This is the left half of a toy gearbox that a child closes by hand. x runs aft from the output axis, y up from the underside, z outward from the middle plane.

- Output sleeve: 6.6 mm journal at (0, 12), thrust face at z = 16.8.
- Idler shaft: 2 mm, at (-8.0, 21.6), ending at z = 15. Its gear ends at z = 11, with a 3.2 mm spigot to 11.5 that needs 0.8 mm free beyond it.
- Motor: 6 mm across, its axis in z = 0, rising aft at 50° from (0, 12), between 12.2 and 24.2 mm out. Its two 0.8 mm leads run up past (17.6, 34.2), one in each half, and a pull on them must not reach it.
- The right half meets it at z = 0, with 3 mm holes at (±15, 6.5) and a 1.6 mm hole at (5.5, 33.1). Its 18.6 mm tongue lies in the gap in this half's floor, up to z = 7.
- End covers, 1.6 mm thick, stand at x = ±19.5. Their windows, 1.6 x 4.1 mm with gripping ribs that leave 1.3 x 3.8 mm, are centred on z = 17.75 at y = 6.5 and 35.5.
- An 18.2 mm wheel on the output, z = 11.8 to 14.3, drives a gear below the floor in the kit's land builds.
- Gears to clear: 21.3 mm on the output, z = 8 to 10.5, and 20.8 mm on the idler, z = 4.7 to 6.5.
- The kit's upright builds need a 5.6 mm port for the head in the top wall, centred on x = 0, z = 0.
- The outside takes 3 mm kit pins.
- Output torque 4.8 N mm; splashes; 200,000 a year.

Everything in this gearbox goes in along z, so I make the plate one ABS moulding whose walls, posts and bosses all stand along z from a 1.5 mm sheet.

- The output hole is 6.8 mm, for 0.2 mm of play. The sheet's inner face at z = 17 leaves 0.2 mm at the thrust face.
- The idler's boss stops at z = 11.2. A 3.6 mm recess down to 12.3 clears the spigot, and the 2.1 mm bore ends at 15.2, which shuts the shaft in with 0.2 mm of end play. If the bore ended at 15, where the shaft does, a shaft that is 0.1 mm too long would hold the halves apart. The bore leaves 0.9 mm under the socket outside.
- Two saddles form half of a 5.9 mm bore. The 0.1 mm nip keeps the motor from turning.
- A 0.65 mm slot in the top wall's edge nips this half's 0.8 mm lead, to keep a pull off the motor. The wall is only 1.1 mm thick there, so the grip is short, and must be tried with the real lead on the first mouldings.
- The same edge has half of the 5.6 mm port for the upright builds' head.
- Three pegs, 3 mm long, locate and hold the right half.
- Lugs of 1.5 x 4 mm stand out 3 mm, right through the covers.
- The floor is cut away over 19 mm, so that a gear can reach the wheel from below.
- Blind sockets from outside take the kit's pins.

CAD program (CadQuery, mm):

```python
"""Left side plate."""

import math
import cadquery as cq

WALL_DRAFT = 0.5
LEAD_IN = 0.3
HOLE = 3
PEG_SLIDE, PEG_GRIP, PAD, PAD_RAMP = 0.04, 0.08, 0.6, 0.7  # a peg slides in its holes, and grips each by three low pads, with about 20 N
BOSS = 5.4
BODY_L, BODY_HALF, PLATE_T, WALL = 39, 18.5, 1.5, 1.4
FRONT_H, REAR_H, HORN_X, HORN_H, SADDLE_H = 41, 42.5, -8, 44.5, 40
DECK_H, DECK_PORT, TAKE_OFF_WINDOW = 33.5, 5.6, 19
LOW_HOLE, HIGH_HOLES = (15, 6.5), [(13.8, 32.5), (11.4, 37)]
TOP_POST, TOP_POST_D, TOP_PEG, POST_PEG = (5.5, 33.1), 3.6, 1.6, 3
SOCKET_DEPTH = 4.5
LUG_HEIGHTS, LUG_W, LUG_L = (6.5, 35.5), 4, 3
MODULE = 0.5
RED_TEETH = 10
GREEN_TEETH = 40
CENTRES = MODULE * (RED_TEETH + GREEN_TEETH) / 2
OUTPUT_H, LAY_ANGLE, MOTOR_ANGLE = 12, 130, 50
MOTOR_D = 6
MOTOR_L = 12
MOTOR_R = 12.2
MOTOR_NIP = 0.1
SHAFT = 2
ROUND_SHAFT_L = 23
JOURNAL_PLAY = 0.1
SLEEVE_D = 6.6
RUNNING_PLAY = 0.2
GATE_ROOM, GATE_SPIGOT_D, GATE_SPIGOT_L = 0.8, 3.2, 0.5  # a gate's stub has this room before it, and touches nothing
GREEN_TO = 11
ROUND_SHAFT_FROM = -8
LEAD_D = 0.8
LEAD_NIP = 0.65
LEAD_EXIT = [(16.9, 32.6), (18.2, 35.6)]


def polar(length, angle, origin=(0, 0)):
    return origin[0] + length * math.cos(math.radians(angle)), origin[1] + length * math.sin(math.radians(angle))


def bearing(start, end):
    return math.degrees(math.atan2(end[1] - start[1], end[0] - start[0]))


INSIDE = BODY_HALF - PLATE_T
LAY = polar(CENTRES, LAY_ANGLE, (0, OUTPUT_H))


def post(place, d, end):
    """A round post from the plate's inside to this height, with draft on its wall."""
    return cq.Workplane("XY", origin=(*place, INSIDE)).circle(d / 2).extrude(end - INSIDE, taper=WALL_DRAFT)


def bore(place, d, low, high, lead=0):
    """A cored hole along z, with a lead-in at its lower mouth."""
    r = d / 2
    lower = [(r + lead, low), (r, low + lead)] if lead else [(r, low)]
    profile = cq.Workplane("XZ").polyline([(0, low), *lower, (r, high), (0, high)]).close()
    return profile.revolve(360, (0, 0), (0, 1)).translate((*place, 0))


def socket(place, d, floor, mouth):
    """A spare hole of the kit, drawn out upward; its draft closes it to grip a pin."""
    r = d / 2
    floor_r = r - (mouth - floor) * math.tan(math.radians(WALL_DRAFT))
    profile = (
        cq.Workplane("XZ")
        .polyline([(0, floor), (floor_r, floor), (r, mouth - LEAD_IN), (r + LEAD_IN, mouth), (0, mouth)])
        .close()
    )
    return profile.revolve(360, (0, 0), (0, 1)).translate((*place, 0))


def peg(place, hole, length):
    """A push-fit peg down from z = 0 for a hole of this size, with a lead-in at its tip and its pads half way."""
    core, top = (hole - PEG_SLIDE) / 2, (hole + PEG_GRIP) / 2
    ramp_end = PAD / 2 + PAD_RAMP
    ring = (
        cq.Workplane("XZ")
        .polyline([
            (core / 2, -ramp_end), (core - 0.02, -ramp_end), (top, -PAD / 2),
            (top, PAD / 2), (core - 0.02, ramp_end), (core / 2, ramp_end),
        ])
        .close()
        .revolve(360, (0, 0), (0, 1))
    )
    sectors = cq.Workplane("XY").polarArray(core, 90, 360, 3).rect(core / 2, PAD).extrude(length, both=True)
    pads = ring.intersect(sectors).translate((0, 0, -length / 2))
    pin = cq.Workplane("XY").circle(core).extrude(-length).faces("<Z").edges().chamfer(LEAD_IN)
    return pin.union(pads).translate((*place, 0))


half = BODY_L / 2
low_holes = [(way * LOW_HOLE[0], LOW_HOLE[1]) for way in (-1, 1)]
high_holes = [(way * x, y) for x, y in HIGH_HOLES for way in (-1, 1)]
rear_hole = (-LAY[0], LAY[1])
lay_end = GREEN_TO + RUNNING_PLAY
lay_mouth = lay_end + GATE_SPIGOT_L + GATE_ROOM - RUNNING_PLAY
shaft_end = ROUND_SHAFT_FROM + ROUND_SHAFT_L
motor = cq.Plane(origin=(0, OUTPUT_H, 0), xDir=(0, 0, 1), normal=(*polar(1, MOTOR_ANGLE), 0))
inside = cq.Workplane("XY", origin=(0, 0, INSIDE))

# the land builds' gears reach the take-off wheel through the floor
floor_x = (BODY_L + TAKE_OFF_WINDOW) / 4
floor = (
    inside.pushPoints([(-floor_x, WALL / 2), (floor_x, WALL / 2)])
    .rect((BODY_L - TAKE_OFF_WINDOW) / 2, WALL)
    .extrude(-INSIDE, taper=WALL_DRAFT)
)
deck = (
    cq.Workplane("XY", origin=(0, DECK_H + WALL / 2, INSIDE))
    .rect(BODY_L, WALL)
    .extrude(-INSIDE, taper=WALL_DRAFT)
)
cradle = (  # two saddles for the motor
    cq.Workplane("XY", origin=(0, OUTPUT_H, INSIDE))
    .transformed(rotate=(0, 0, MOTOR_ANGLE))
    .pushPoints([(MOTOR_R + 0.1, 0), (MOTOR_R + MOTOR_L - 0.1, 0)])
    .rect(2.2, MOTOR_D + 2.2)
    .extrude(-INSIDE, taper=WALL_DRAFT)
)

plate = (
    cq.Workplane("XY", origin=(0, 0, INSIDE))
    .moveTo(-14, FRONT_H)
    .lineTo(-half, FRONT_H)
    .lineTo(-half, 0)
    .lineTo(half, 0)
    .lineTo(half, REAR_H)
    .lineTo(7, REAR_H)
    .spline([(0, SADDLE_H), (HORN_X + 1.5, HORN_H)], tangents=[(-1, -0.2), (-0.8, 1)], includeCurrent=True)
    .threePointArc((HORN_X, HORN_H + 2 - math.sqrt(2**2 - 1.5**2)), (HORN_X - 1.5, HORN_H))
    .spline([(-14, FRONT_H)], tangents=[(-0.8, -1), (-1, -0.1)], includeCurrent=True)
    .close()
    .extrude(PLATE_T)
)
plate = plate.union(floor).union(deck)
for place in low_holes:
    plate = plate.union(post(place, BOSS, 0))
plate = plate.union(post(TOP_POST, TOP_POST_D, 0)).union(cradle)
for place in (*high_holes, rear_hole):
    plate = plate.union(post(place, BOSS, BODY_HALF - SOCKET_DEPTH - 1.2))
plate = plate.union(post(LAY, BOSS, lay_end))
plate = plate.cut(bore(LAY, GATE_SPIGOT_D + 0.4, lay_end, lay_mouth))

# lugs for the covers
lugs = (
    cq.Workplane("XY", origin=(0, 0, INSIDE))
    .pushPoints([(0, height) for height in LUG_HEIGHTS])
    .rect(BODY_L + 2 * LUG_L, LUG_W)
    .extrude(PLATE_T)
)
plate = plate.union(lugs).faces("<X or >X").edges("|Y").chamfer(LEAD_IN)

plate = plate.cut(bore((0, OUTPUT_H), SLEEVE_D + RUNNING_PLAY, INSIDE, BODY_HALF, LEAD_IN))
for place in (*high_holes, rear_hole):
    plate = plate.cut(socket(place, HOLE, BODY_HALF - SOCKET_DEPTH, BODY_HALF))
for place in low_holes:
    plate = plate.cut(socket(place, HOLE, WALL, BODY_HALF))
plate = plate.cut(socket(LAY, HOLE, shaft_end + 1.1, BODY_HALF))
# shuts the round shaft in; the left half gives it end play
plate = plate.cut(bore(LAY, SHAFT + JOURNAL_PLAY, lay_mouth, shaft_end + RUNNING_PLAY, LEAD_IN))

plate = plate.cut(
    cq.Workplane(motor).workplane(offset=MOTOR_R).circle((MOTOR_D - MOTOR_NIP) / 2).extrude(MOTOR_L)
)
plate = plate.cut(cq.Workplane(motor).workplane(offset=MOTOR_R - 1.5).circle(1.5).extrude(MOTOR_L + 3))

# port for the head of the upright builds
plate = plate.cut(
    cq.Workplane("XZ", origin=(0, DECK_H, 0)).circle(DECK_PORT / 2).extrude(WALL + 0.5, both=True)
)

# nips a lead, and keeps a pull off the motor
start, end = LEAD_EXIT
plate = plate.cut(
    cq.Workplane("XY", origin=((start[0] + end[0]) / 2, (start[1] + end[1]) / 2, 0))
    .slot2D(math.dist(start, end) + LEAD_NIP, LEAD_NIP, bearing(start, end))
    .extrude(1.2 * LEAD_D)
)

for place, size in ((low_holes[0], HOLE), (low_holes[1], HOLE), (TOP_POST, TOP_PEG)):
    plate = plate.union(peg(place, size, POST_PEG))

result = plate
```
